A small servo motor sticks out of the back of a robot's tilting wrist link and needs a cover. Datum: the link's flat rear face, where it crosses the tool axis; depth is measured backward, z upward.

- The link's face is 52 mm wide and 67 mm high. It has two M3 threads, 7 mm deep, at 12 mm either side of the middle and z 27.
- The motor is 40 mm square and reaches 24 mm back. Its two sockets hang below it to z −28, and their plugs leave backward from a depth of 12 mm.
- The tilt axis lies 28 mm in front of the face. The link swings ±120° in a slot 56 mm wide, and everything must stay within 74 mm of that axis.
- The screws must be reached from behind.
- Light knocks only; dry room, IP30, painted.
- 3,000 a year.

The plugs need length and the slot limits it. A cap 38 mm deep leaves 20 to 22 mm inside behind the sockets, as its end curves forward there. Its end is crowned to a 110 mm radius, which keeps the corners within 70 mm of the tilt axis. At 52 mm wide it has 2 mm a side in the slot.

Both screws are near the top, because the sockets and plugs fill the space under the motor. They sit at the foot of two flutes that are open upward and to the rear, so a straight driver reaches them and the mould needs no slides. Under each head there is 2.5 mm of plastic, and an M3 × 8 has 5.5 mm left for the thread.

The wall is 2 mm, enough for knocks on so small a box. The sides have 1.5° of draft and the inner corners are rounded. ABS is moulded and then painted; 3,000 a year justifies the mould.

The model, in CadQuery:

```python
"""Tilt cap. The origin is on the tilt axis, 28 in front of the link's rear face; x points forward and z up."""

import math
import cadquery as cq

DRAFT = 1.5
SLOPE = math.tan(math.radians(DRAFT))
COVER_WALL = 2.5
CLEAR = {2.5: 2.9, 3: 3.4, 4: 4.5, 5: 5.5, 6: 6.6, 8: 9, 10: 11}
CAP_X0, CAP_X1, CAP_Y, CAP_Z, CAP_WALL = -28, -66, 26, 33.5, 2
CAP_SCREWS = [(12, 27), (-12, 27)]


def panel(x, u0, u1, v0, v1, radius):
    """A rounded rectangle in y and z, at x."""
    sketch = cq.Sketch().rect(u1 - u0, v1 - v0).vertices().fillet(radius)
    return sketch.moved(cq.Location(((u0 + u1) / 2, (v0 + v1) / 2, x)))


def cap_body(wall):
    start, end = CAP_X0 + bool(wall), CAP_X1 + wall
    insets = [(x, wall + (CAP_X0 - x) * SLOPE) for x in (start, end - 1)]
    panels = [panel(x, i - CAP_Y, CAP_Y - i, i - CAP_Z, CAP_Z - i, 7 - i) for x, i in insets]
    drum = cq.Workplane("XZ", origin=(CAP_X1 + 110, 40, 0)).circle(110 - wall).extrude(80)
    return (
        cq.Workplane("YZ")
        .placeSketch(*panels)
        .loft(ruled=True)
        .intersect(drum)
        .faces("<X")
        .edges()
        .fillet(5 - wall)
    )


def tilt_cap(wall):
    """Its screws sit at the foot of two flutes"""
    floor = CAP_X0 - COVER_WALL + 4 * bool(wall)
    body = cap_body(wall)
    for y, z in CAP_SCREWS:
        radii = [(x, 3.2 + wall + (CAP_X0 - x) * SLOPE / 2) for x in (floor, CAP_X1 - 1)]
        panels = [panel(x, y - r, y + r, z - r, z + 20, r - 0.2) for x, r in radii]
        body = body.cut(cq.Workplane("YZ").placeSketch(*panels).loft(ruled=True))

    def on_mouth(edge):
        """The rim of a flute, on the top and the front of the cap."""
        c = edge.Center()
        beside = abs(abs(c.y) - 12) < 4 + wall
        return beside and c.x < CAP_X0 - COVER_WALL - 1 and (c.z > 28 or c.x < -58)

    body = body.edges().filter(on_mouth).fillet(wall / 2 if wall else 1.5 * CAP_WALL)
    if not wall:
        length = CAP_X0 + 1 - (floor - 1)
        holes = (
            cq.Workplane("YZ", origin=(floor - 1, 0, 0))
            .pushPoints(CAP_SCREWS)
            .circle(CLEAR[3] / 2 + SLOPE * length)
            .extrude(length, taper=DRAFT)
        )
        body = body.cut(holes)
    return body


outer = tilt_cap(0)
room = tilt_cap(CAP_WALL)

result = outer.cut(room)
```
